- Front end of a toy cannon's centre barrel, turned by hand with the rest of the cannon.
- Datum: its rear face, on the cannon's axis. A barrel piece ends 0.1 mm behind it.
- From behind, a cross-shaped axle enters 3.9 mm. It is 4.75 mm across, with arms 1.82 mm thick, and must drive the muzzle.
- From the front comes a clear round rod, 3.2 mm across and 8 mm long. Its inner end stands 11 mm from the datum.
- Eight slanting rods surround the muzzle. Their inner sides are 5.5 mm from the axis at the datum, and 4.8 mm at 7.7 mm ahead, where they end.
- Both joints are pressed by hand, 90 N at most.
- To look like gold.
- 60,000 a year.

Two holes meet end to end: a cross for the axle and a round bore for the rod. The cross hole is 4.0 mm deep, just over the axle's 3.9. It is 1.78 mm wide at its floor and opens toward the mouth, so it grips the axle's arms by 0.04 mm only near the bottom.

The front bore tapers from 3.22 mm at the mouth to 3.0 at its floor, 6 mm from the rear. The rod starts freely and is about 0.08 mm tight when its end stands at 11 mm. A 2 mm web separates the holes.

Outside, the piece narrows from 7.8 to 5.0 mm over its 15 mm. The surrounding rods close in too, and this taper keeps about 1.5 mm clear of them. The wall at the mouth is 0.9 mm.

Moulded ABS, metallised gold.

The part in CadQuery (millimetres):

```python
"""Muzzle gold."""

from math import radians, tan
import cadquery as cq

PITCH = 8
BEAM = 7.8  # the muzzle's diameter at its rear face
HALF = BEAM / 2
CROSS, CROSS_ARM = 4.8, 1.78  # cross hole, at its waist; it grips the flanks of the axle's arms
BAR_HOLE = 3.16
DRAFT = 0.6
SLOPE = tan(radians(DRAFT))


def turned(profile):
    """A body of revolution about Z, from (radius, z) corners."""
    return cq.Workplane("XZ").polyline(profile).close().revolve(360, (0, 0), (0, 1))


def cross_socket(depth):
    """A blind cross hole from its mouth at z = 0 up to its floor, the waist."""
    flare = depth * SLOPE
    mouth, waist = CROSS_ARM / 2 + flare, CROSS_ARM / 2
    arm = (
        cq.Workplane("XZ")
        .polyline([(-mouth, 0), (mouth, 0), (waist, depth), (-waist, depth)])
        .close()
        .extrude(CROSS, both=True)
    )
    return (
        arm.union(arm.rotate((0, 0, 0), (0, 0, 1), 90))
        .intersect(turned([(0, 0), (CROSS / 2 + flare, 0), (CROSS / 2, depth), (0, depth)]))
    )


body = turned([
    (0, 0), (HALF, 0), (HALF - 0.1, 3), (2.6, 12), (2.5, 15),
    (BAR_HOLE / 2 + 0.03, 15), (BAR_HOLE / 2 - 0.08, 6), (0, 6),
])

result = body.cut(cross_socket(PITCH / 2))
```
